- This tube joins two tees in a high purity gas line.
- Each tee ends in a stub, 12.7 mm outside and 10.2 bore, whose weld face lies 13.5 mm from the axis of its upright branch.
- On the first branch sits a gauge whose cover has a 30 mm radius. On the second, at the same height, sits a nut that reaches 11 mm from its axis. They must not touch.
- Both seams are butt welds, made by a head that turns round the tube and clamps 6.5 mm on each side.
- Dry inert gas at up to 17.2 bar, no burst at 52 bar, vacuum between fills; bore no rougher than 0.3 µm Ra.
- Line length is scarce.
- 1,200 a year.

Length is the real choice here. Two welding heads need 13 mm of tube between them, but the parts above need more. The branch axes lie 27 mm plus the tube's length apart, and cover and nut take up 41 mm of that. At 14 mm they would touch. The tube is 18 mm long, which leaves a 4 mm gap.

Material and section follow the stubs: 316L, 12.7 outside and 10.2 bore, so that equal walls of 1.25 mm melt evenly at the seam. At 52 bar the hoop stress is 5.2 × 10.2 / (2 × 1.25) = 21 MPa, so pressure does not size the wall.

This is stock 1/2 inch tube with a 0.049 inch wall, bought electropolished inside to 0.25 µm Ra and cut to length. The ends are faced square and left without a chamfer, because the welds use no filler and need a closed joint.

CAD program (build123d, mm):

```python
"""Spool tube."""

from build123d import *

HALF = dict(thread=22.23, pitch=1.814, core=20.5, bore=10.2, bead=14.5, head=18.8, neck=15.2, tube=12.7,
            female_af=27, female_l=22.4, mouth=14.2, tapped=12, back_bore=15.5, collar=25.5, collar_l=3.5,
            male_af=23.8, male_l=21, hex_from=19, gasket=19.8, gasket_bore=11.2)
SPOOL_L = 18


def disc(d, z0, z1, mode=Mode.ADD):
    with Locations((0, 0, (z0 + z1) / 2)):
        Cylinder(d / 2, abs(z1 - z0), mode=mode)


def bore(d, z0, z1):
    disc(d, z0, z1, Mode.SUBTRACT)


def ring(outside, inside, length):
    with BuildPart() as piece:
        disc(outside, 0, length)
        bore(inside, 0, length)
    return piece.part


size = HALF
length = SPOOL_L

result = ring(size["tube"], size["bore"], length)
```
